- One arm of the cross in a welded frame that holds a battery pallet above a driverless vehicle.
- Datum: the frame's centre; x across, y along. The arm runs outward at 56.6 degrees to x.
- Inner end: a 60 mm square tube passes through the centre and crosses the arm at 66.8 degrees, in the same plane.
- Outer end: the flat inner faces of a side rail, 60 mm high, and a corner post, 77 mm high, at x 445 mm.
- A post supports the arm from below, 569 mm from the centre.
- Load: the pallet puts up to 2.6 kN on the corner, 863 mm from the centre.
- All joints are welded, then powder coated. Indoor use.
- 200 a year.

Two tubes can't cross in one plane, so one runs through and the other comes in two halves, of which this is one. The through tube and the side rail are 60 mm high, and I keep to that so tops and undersides lie level for welding.

The corner overhangs its post by 294 mm, which makes 2.6 x 0.294 = 0.76 kN m. A 60 x 60 x 4 mm tube has a section modulus of about 14,500 mm³, so the stress is 53 MPa, low for S355 and kind to the welds.

The piece is sawn, 775 mm long on its axis. The inner end is cut 23.2 degrees off square to lie on the through tube, the outer end 56.6 degrees to lie on rail and post. Welding closes both ends, so a 6.5 mm hole in the underside lets the hot air out.

CAD program (CadQuery, mm):

```python
"""Half diagonal. Here x runs outward along the tube's axis, from the inner cut, 32.6 mm from the frame's centre; z = 0 is the tube's mid-height."""

import math
import cadquery as cq

TUBE, TUBE_WALL = 60, 4
CORNER_X = 475
CORNER_Y = 720
DIAGONAL = math.degrees(math.atan2(CORNER_Y, CORNER_X))
RAIL_INNER = CORNER_X - TUBE / 2
DIAGONAL_HALF = RAIL_INNER / math.cos(math.radians(DIAGONAL))
DIAGONAL_GAP = TUBE / 2 / math.sin(math.radians(2 * DIAGONAL))
HALF_DIAGONAL_MITRE = 90 - 2 * DIAGONAL
VENT_HOLE = 6.5  # lets the air out of a closed tube while it is welded


def tube(length, width, height, wall):
    outer = cq.Workplane().box(length, width, height).edges("|X").fillet(2 * wall)
    inner = cq.Workplane().box(length, width - 2 * wall, height - 2 * wall).edges("|X").fillet(wall)
    return outer.cut(inner)


length = DIAGONAL_HALF - DIAGONAL_GAP
width = TUBE
height = TUBE
wall = TUBE_WALL
mitres = (HALF_DIAGONAL_MITRE, -DIAGONAL)

# plan of the mitred length, wider than the tube
start, end = (width * math.tan(math.radians(mitre)) for mitre in mitres)
plan = (
    cq.Workplane("XY")
    .polyline([(-start, -width), (length - end, -width), (length + end, width), (start, width)])
    .close()
    .extrude(height, both=True)
)

vent = (
    cq.Workplane("XY", origin=(DIAGONAL_HALF / 3, 0, -height / 2))
    .circle(VENT_HOLE / 2)
    .extrude(wall + 1)
)

result = tube(2 * (length + width), width, height, wall).intersect(plan).cut(vent)
```
